- Couples a ball nut to the plate of a vertical lift.
- Datum: screw axis, at the face where the nut's flange bears from below; z up, y back to the fixed carriage plate.
- Nut: body 24 mm, 21 long, flange 40 mm with four M4 clearance holes on a 32 mm circle, at 45 degrees to x and y.
- Lift plate: flat, vertical, its face at y = −32.
- Room: guide blocks at x = ±27; carriage plate at y = 22; at the top of the stroke a fixed block comes down to z = 35.
- Load: 720 N along the screw in steady use, 2,100 N peak, both ways.
- Dry, indoors; 40 a year.

The nut's force has to cross 32 mm to the lift plate, so I use one solid block, milled from 6061: 48 wide, 51 deep and 30 high. That leaves 3 mm to the guide blocks and to the carriage plate, and 5 mm at the top of the stroke.

A 24 mm bore with a lead-in centres the nut. Upward force goes straight from the flange into the block. Downward force hangs on four M4 screws, 2,100 / 4 = 525 N each, in threads 8 mm deep.

The front face has four M5 threads, 32 apart across and 16 apart in height, 11 mm deep for aluminium. At peak, the offset pulls two of them with 2,100 × 32 / 16 / 2 = 2,100 N each, well under the preload of an M5. The block reaches 19 mm behind the axis so that the rear M4 threads keep more than 5 mm of metal outside them.

CAD program (OpenSCAD, mm):

```openscad
// Z nut housing. About the screw's axis; the nut's flange bears on z = 0.

$fn = 96;
eps = 0.01;

// Turns that point a hole into the face that looks down or to the front
DOWN = [0, 0, 0];
FRONT = [-90, 0, 0];

// Two values, one on each side of a middle.
function both(half, middle = 0) = [middle - half, middle + half];

function polar(radius, angle, z = 0) = [radius * cos(angle), radius * sin(angle), z];

function bolt_circle(count, diameter, z, start = 45) =
    [for (k = [0 : count - 1]) polar(diameter / 2, start + 360 * k / count, z)];

PITCH = [[3, 0.5], [4, 0.7], [5, 0.8], [6, 1], [8, 1.25], [10, 1.5], [16, 2]];
LEAD_IN = 0.5;
Z_NUT = [12, 24, 21, 40, 30, 10, 32, 4];
Z_SCREW_Y = -22;
LIFT_BACK = -54;
Z_HOUSING_Z = -120;
Z_HOUSING_H = 30;
Z_HOUSING_SCREWS = [for (x = both(16), z = [-113, -97]) [x, z]];

// A box between limits.
module slab(xs, ys, zs) {
    translate([xs[0], ys[0], zs[0]])
        cube([xs[1] - xs[0], ys[1] - ys[0], zs[1] - zs[0]]);
}

// Holes into the face that looks along the way.
module drill(points, way, diameter, depth) {
    for (point = points)
        translate(point) rotate(way) translate([0, 0, -eps])
            cylinder(d = diameter, h = depth + eps);
}

// A fit, with its lead-in.
module bore(point, way, diameter, depth) {
    drill([point], way, diameter, depth);
    translate(point) rotate(way) translate([0, 0, -eps])
        cylinder(r1 = diameter / 2 + LEAD_IN + eps, r2 = diameter / 2 - LEAD_IN, h = 2 * LEAD_IN + eps);
}

// Tapped holes; a blind one is drilled three pitches deeper.
module tap(points, way, size, depth, through = false) {
    pitch = lookup(size, PITCH);
    drill(points, way, size, depth);
    if (!through)
        drill(points, way, size - pitch, depth + 3 * pitch);
}

difference() {
    slab(both(24), [LIFT_BACK - Z_SCREW_Y, 19], [0, Z_HOUSING_H]);
    bore([0, 0, 0], DOWN, Z_NUT[1], Z_HOUSING_H + eps);
    tap(bolt_circle(4, Z_NUT[6], 0), DOWN, 4, 8);
    tap([for (s = Z_HOUSING_SCREWS) [s[0], LIFT_BACK - Z_SCREW_Y, s[1] - Z_HOUSING_Z]], FRONT, 5, 11);
}
```
